- Keeps a walking toy's left foot level while the leg swings 7 degrees each way. It runs inside the leg, parallel to it and 14 mm in front of the leg's pivots.
- Datum: the top pivot's axis at the toy's middle plane; x outward, y rearward, depth downward.
- Top pivot: a 4 mm stub from x = 11.35 to 14.35; a keeper rib at 14.8.
- Lower pivot: 85.5 mm down; a steel pin 2 x 18, centred on x = 25, turning in the foot. The foot's slot is 12.8 mm wide.
- Leg lever: fills the leg behind y = 4.6, from 13 to 34 mm down.
- Knee: an opening at 51 to 55 mm down, x 19.9 to 24.2, y 1.35 to 9.6. The link slides 1.7 mm up and down in it.
- Load: the toy's 1.9 N on the front roller, 33.6 mm before the ankle.
- 200,000 a year.

The load at the roller works on a 14 mm arm here, so the link is pressed with 1.9 x 33.6 / 14 = 4.6 N.

A straight link would have to stay in front of the lever and still pass the knee opening, which leaves only 3.2 mm of width. So the plate is cranked: it runs in front of the lever, then steps back to pass the knee, where it is 6.9 mm wide. It also leans outward, since the lower pivot is 12 mm further out than the upper one. It is 2 mm thick and about 4 mm wide at its narrowest. Even at that width throughout it would buckle only near 9 N.

Acetal slides on the stub and grips the pin without glue. The eye is 3 mm thick with a 4.1 mm bore. The lower hub is 12.4 mm long and keeps the foot square; 4.2 mm of its bore is 1.94 mm, for the press fit, and the rest is clear.

The mould parts along the plate's inner face.

CAD program (build123d, mm):

```python
"""Left link, drawn in its place in the toy: z is the height above the floor, and the brief's datum lies at y = -12, z = 104."""

import cmath
import math
from functools import cache
from build123d import *

DRAFT = 1.0
CORE_DRAFT = 0.7
LEAD_IN = 0.3
PLAY = 0.2  # running fits in mouldings, on the diameter
HIP, ANKLE = (2, 104), (2, 18.5)
LINK_OFFSET = -14  # the levelling link stands in front of the leg's pivots: the weight lies between the two and keeps all four pins bearing one way
LINK_TOP, LINK_FOOT = (HIP[0] + LINK_OFFSET, HIP[1]), (ANKLE[0] + LINK_OFFSET, ANKLE[1])
FOOT_X = 25
FREE_BORE = 2.1
PRESSED_BORE = 1.94
CLOSE_PLAY = 0.1  # on the diameter, where play would open a mesh or let the body rock
STUB_D = 4
LINK_T, LINK_EYE_D, LINK_EYE_X, LINK_HUB_D, LINK_HUB_HALF = 2, 6.8, (11.5, 14.5), 5, 6.2
LINK_LEAN = [(LINK_EYE_X[0], 100), (27, 22.5)]  # x of its inner face and z, where it leaves the eye and the hub
LINK = [(-14.8, LINK_TOP[1]), (-14.8, 75, 6), (-10.3, 62.5, 6), (-10.3, 48.5, 6), (-14.2, 26, 6), (-14.2, LINK_FOOT[1]), (-9.8, LINK_FOOT[1]), (-9.8, 23, 6), (-3.4, 44, 6),
        (-3.4, 62.5, 3), (-8, 68, 1), (-8, 96, 6), (-9.2, LINK_TOP[1])]


def spot(axis, u, v, w):
    """The point (u, v) of an outline that is seen along that axis, at depth w."""
    return Vector({"x": (w, u, v), "y": (u, w, v), "z": (u, v, w)}[axis])


def outline(axis, points, w, grow=0.0):
    """The closed wire through the points at depth w, offset outward by grow."""
    corners = [complex(*p[:2]) for p in points]
    sense = math.copysign(1, sum((a.conjugate() * b).imag for a, b in zip(corners, corners[1:] + corners[:1])))
    runs = []
    for k, corner in enumerate(corners):
        come, go = corner - corners[k - 1], corners[(k + 1) % len(corners)] - corner
        come, go = come / abs(come), go / abs(go)
        turn = cmath.phase(go / come)
        corner += -1j * sense * grow * (come + go) / (1 + math.cos(turn))
        run = [corner]
        if len(points[k]) > 2 and points[k][2]:
            radius = max(points[k][2] + grow * sense * math.copysign(1, turn), 0.1)
            reach, inward = radius * math.tan(abs(turn) / 2), (go - come) / abs(go - come)
            run = [corner - come * reach, corner + inward * radius * (1 / math.cos(turn / 2) - 1), corner + go * reach]
        runs.append([spot(axis, p.real, p.imag, w) for p in run])
    edges = []
    for run, following in zip(runs, runs[1:] + runs[:1]):
        if len(run) == 3:
            edges.append(Edge.make_three_point_arc(*run))
        edges.append(Edge.make_line(run[-1], following[0]))
    return Wire(edges)


def capped(wall, crown):
    """A solid with straight sides through the first wires, and a rounded edge through the others."""
    sides, edge = Solid.make_loft(wall, ruled=True), Solid.make_loft([wall[-1], *crown])
    joint = Face(wall[-1]).center()
    faces = [face for solid in (sides, edge) for face in solid.faces().sort_by(lambda f: (f.center() - joint).length)[1:]]
    return Solid(Shell(faces)).fix()


def slab(axis, points, w0, w1, draft=DRAFT, edge=0.0, grow=0.0):
    """The outline raised from w0 to w1. It narrows by the draft (widens, if that is negative), and its far edge is eased."""
    way, lean = math.copysign(1, w1 - w0), math.tan(math.radians(draft)) * abs(w1 - w0)
    if not lean and not edge:
        return Solid.extrude(Face(outline(axis, points, w0, grow)), spot(axis, 0, 0, w1 - w0))
    steps = [(1, 0), (0.3, 0.3), (0, 1)] if edge > 0.45 else [(1, 0), (0, 1)] if edge else [(0, 0)]
    wires = [outline(axis, points, w0, grow), *(outline(axis, points, w1 - way * edge * down, grow - lean - edge * inward) for down, inward in steps)]
    return capped(wires[:2], wires[2:]) if edge > 0.45 else Solid.make_loft(wires, ruled=True)


def turned(axis, centre, section):
    """A solid of revolution about that axis through the centre, from its section (radius, depth)."""
    face = Face(outline("y", section, 0)).rotate(Axis.Z, 40)
    return Solid.revolve(face, 360, Axis.Z).moved(Plane(spot(axis, *centre, 0), z_dir=spot(axis, 0, 0, 1)).location)


def peg(axis, centre, d, w0, w1, draft=CORE_DRAFT, edge=0.0):
    """A round post, d across at w0, that narrows toward w1 and has a rounded tip."""
    tip = d / 2 - math.tan(math.radians(draft)) * abs(w1 - w0)
    return turned(axis, centre, [(0, w0), (d / 2, w0), (tip, w1, edge), (0, w1)])


def hole(axis, centre, d, w0, w1):
    return peg(axis, centre, d, w0, w1, 0)


def bore(d, x0, x1, at=(0, 0), lead_in=LEAD_IN):
    """A hole along x with a lead-in at its x0 end."""
    way = math.copysign(1, x1 - x0)
    return turned("x", at, [(0, x0), (d / 2 + 0.7 * lead_in, x0), (d / 2, x0 + way * lead_in), (d / 2, x1), (0, x1)])


def link_face():
    """The link's inner face, seen along y."""
    (top_x, _), (foot_x, _) = LINK_LEAN
    return [(top_x, LINK_TOP[1] + LINK_EYE_D), *LINK_LEAN, (foot_x, LINK_FOOT[1] - LINK_HUB_D)]


@cache
def link():
    """As long as the leg between its pivots, so the sole stays level; a wide plate that leans outward to the foot and is cranked to pass the knee."""
    face, foot_x = link_face(), LINK_LEAN[1][0]
    with BuildPart() as rod:
        add(slab("x", LINK, 0, FOOT_X + LINK_HUB_HALF, 0))
        add(slab("y", face + [(x + LINK_T, z) for x, z in reversed(face)], -20, 0, 0), mode=Mode.INTERSECT)
        add(hole("x", LINK_TOP, LINK_EYE_D, *LINK_EYE_X))
        add([peg("x", LINK_FOOT, LINK_HUB_D, foot_x, FOOT_X + way * LINK_HUB_HALF) for way in (-1, 1)])
        add(bore(STUB_D + CLOSE_PLAY, *LINK_EYE_X, LINK_TOP), mode=Mode.SUBTRACT)
        add(bore(PRESSED_BORE, FOOT_X + LINK_HUB_HALF, foot_x, LINK_FOOT), mode=Mode.SUBTRACT)
        add(peg("x", LINK_FOOT, FREE_BORE + PLAY, FOOT_X - LINK_HUB_HALF, foot_x), mode=Mode.SUBTRACT)
    return rod.part


result = link()
```
